A control surface at the wing tip is a hollow box of two 0.6 mm wooden skins that close toward the rear. Left alone, the thin skins would ripple and split along their closing edge.

What is needed is a filler between them that keeps the edge straight and joins both skins.

- Datum: the line where the skins' inner faces would meet. They open forward from it at 10° in all.
- That line is swept back 15.1° in plan.
- The surface's ends are streamwise, 313 mm apart across the span. The filler must not stand out beyond them.
- Small ribs inside the surface can end wherever the filler begins.
- Weight this far behind the hinge promotes flutter, so keep it low.
- The skins are glued on with a thin adhesive.

Two aircraft a year need four, for left and right alike.

A solid wedge is the simplest filler, and light wood keeps the mass behind the hinge low, so it is cedar, sawn to a taper.

It starts 15 mm ahead of the line where the skins would meet and stops 6 mm short of it. Going right to the line would mean a feather edge that breaks in the saw. Stopping there leaves the rear face about 1 mm thick. The front face is 2.6 mm thick: 2 × 15 × tan 5°, less 0.01 mm a side for adhesive. The 9 mm between them is the glue land for each skin.

Both ends are mitred at 14.4°, measured in the wedge's middle plane, so that they lie streamwise, and each is 0.1 mm short of the surface's end. That is a little less than the 15.1° of sweep in plan, because the wedge lies tilted in the wing. The section is symmetrical about its middle plane, so the same piece turned over fits the other wing.

The part in CadQuery (millimetres):

```python
"""Tip trailing edge."""

from math import cos, radians, sin, tan
import cadquery as cq

HALF_SPAN = 1500  # tip
ROOT_CHORD, TIP_CHORD = 556, 385
SWEEP = 21
APEX_Z = 200
SECTION = [(ROOT_CHORD, -69, TIP_CHORD, 0), (17, -19, 11, 18), (-8, -1, -6, 11), (19, 23, 17, 60), (45, 34, 51, 95), (76, 40, 87, 160), (115, 41.5, 116, 160),
           (160, 37.5, 138, 210), (215, 29, 155, 220), (275, 16.5, 170, 200), (344, -2, 184, 270), (ROOT_CHORD, -68, TIP_CHORD, 0)]
SPLIT_X, END_GAP = 1185, 2  # where the two outer surfaces meet
EDGE_W, EDGE_BACK = 9, 6  # the wedge that closes the trailing edge between the skins, and how far inside it ends
SURFACES = {"tip": dict(ends=(SPLIT_X + END_GAP, HALF_SPAN), wedge=10)}


def tip_height(k, nose=2):
    if k == nose:
        return SECTION[k][1]
    near = k + (1 if k < nose else -1)
    (y0, z0, tip0, _), (y1, z1, tip1, _) = SECTION[near], SECTION[k]
    return tip_height(near) + (tip1 - tip0) * (z1 - z0) / (y1 - y0)


CORNERS = [cq.Vector(0, y, APEX_Z + z) for y, z, _, _ in SECTION]
TRAILING = (cq.Vector(HALF_SPAN, HALF_SPAN * tan(radians(SWEEP)) + TIP_CHORD, APEX_Z + tip_height(len(SECTION) - 1)) - CORNERS[-1]).normalized()
TOP = TRAILING.cross(CORNERS[-1] - CORNERS[-2]).normalized()


def wedge_section(name):
    """The trailing edge's corners, aft and up."""
    front, back = [round(reach * tan(radians(SURFACES[name]["wedge"] / 2)) - 0.01, 2) for reach in (EDGE_W + EDGE_BACK, EDGE_BACK)]
    return [(0, front), (0, -front), (EDGE_W, -back), (EDGE_W, back)]


def wedge_plan(name):
    """Its outline between the two mitres, in its own frame: x outboard, y aft."""
    half = radians(SURFACES[name]["wedge"] / 2)
    aft = TOP.cross(TRAILING) * cos(half) + TOP * sin(half)  # midway between the skins
    x0, x1 = SURFACES[name]["ends"]

    def mitre(span, y):
        # the skins' planes meet EDGE_W + EDGE_BACK aft of the front face
        return (span + (EDGE_W + EDGE_BACK - y) * aft.x) / TRAILING.x, y

    inner, outer = 0.1, x1 - x0 - 0.1
    return [mitre(inner, 0), mitre(outer, 0), mitre(outer, EDGE_W), mitre(inner, EDGE_W)]


name = "tip"

plan = cq.Workplane("XY").polyline(wedge_plan(name)).close().extrude(EDGE_W, both=True)
wedge = (
    cq.Workplane("YZ")
    .polyline(wedge_section(name))
    .close()
    .extrude(HALF_SPAN, both=True)
    .intersect(plan)
)

result = wedge
```
